- The job: a filling opening in a blowlamp's tank that a screw cap closes airtight, by hand.
- Datum: outer face of a flat in the tank's crown, 26 mm across at its narrowest. The crown is 1 mm brass with a 21 mm hole there.
- The cap has a flat underside 26 mm across and an M18 × 1 spigot 7 mm long, threaded over its last 5 mm.
- Under the cap sits a rubber washer, 22 mm outside, 17 mm inside, 1.5 mm thick. It wants about a fifth of squeeze, however hard the user turns.
- A 15 mm funnel spout must enter.
- The cap also vents the tank, so the opening must draw air, not fuel: nothing may reach more than 5 mm below the crown's inner face.
- Pressure: 2.8 bar, 5.6 bar at proof. Fluid: paraffin.
- Yearly need: 20,000.

Squeeze must not depend on the user's grip, so the cap lands metal to metal. A recess 1.2 mm deep takes the 1.5 mm washer and squeezes it by 0.3 mm, a fifth. At 23.4 mm across, the recess leaves the 22 mm rubber room to spread, and, after the edge's chamfer, a 0.6 mm rim outside it for the cap to land on.

The bore is 17 mm throughout, which passes the 15 mm spout and is the tapping size for M18 × 1. The thread reaches 10 mm down from the top, 3 mm beyond the cap's spigot, so the cap can't bottom before it lands.

Below the flat, a 20.9 mm spigot locates the bush in its hole for brazing. It ends only 2.3 mm under the crown's inner face, so the full bore opens into the air space. I turn the piece from C360 brass bar in one chucking from the top, which keeps recess and thread true to each other.

The model, in CadQuery:

```python
"""Filler bush. The origin is on its axis, 1.7 mm above the flat on which it seats; z points out of the tank."""

import cadquery as cq

PLAY = 0.1  # on the diameter of a soldered socket or a slip fit
BREAK = 0.4  # usual chamfer on turned edges; this bush takes half
FINE = 1
FLAT_SINK = 1.7  # flats pressed into the crown, on which the bushes seat all round
BUSH_SINK = 5
FILLER_M, FILLER_TAP, FILLER_HOLE, FILLER_BUSH_D, FILLER_BUSH_H = 18, 10, 21, 25, 7.5  # the bush ends just under the crown, so that the cap's vent draws air
SEAL_RECESS_D, SEAL_RECESS = 23.4, 1.2  # the cap lands on the bush and so squeezes the washer by a fifth


def bush_blank(hole, d, height):
    return (
        cq.Workplane("XY", origin=(0, 0, -BUSH_SINK))
        .circle((hole - PLAY) / 2)
        .extrude(BUSH_SINK - FLAT_SINK)
        .faces(">Z")
        .workplane()
        .circle(d / 2)
        .extrude(FLAT_SINK + height)
        .faces("<Z or >Z")
        .edges()
        .chamfer(BREAK / 2)
    )


bush = (
    bush_blank(FILLER_HOLE, FILLER_BUSH_D, FILLER_BUSH_H)
    .faces(">Z")
    .workplane()
    .hole(FILLER_M - FINE)
    .faces(">Z")
    .workplane()
    .cboreHole(FILLER_M, SEAL_RECESS_D, SEAL_RECESS, depth=FILLER_TAP)
)

result = bush
```
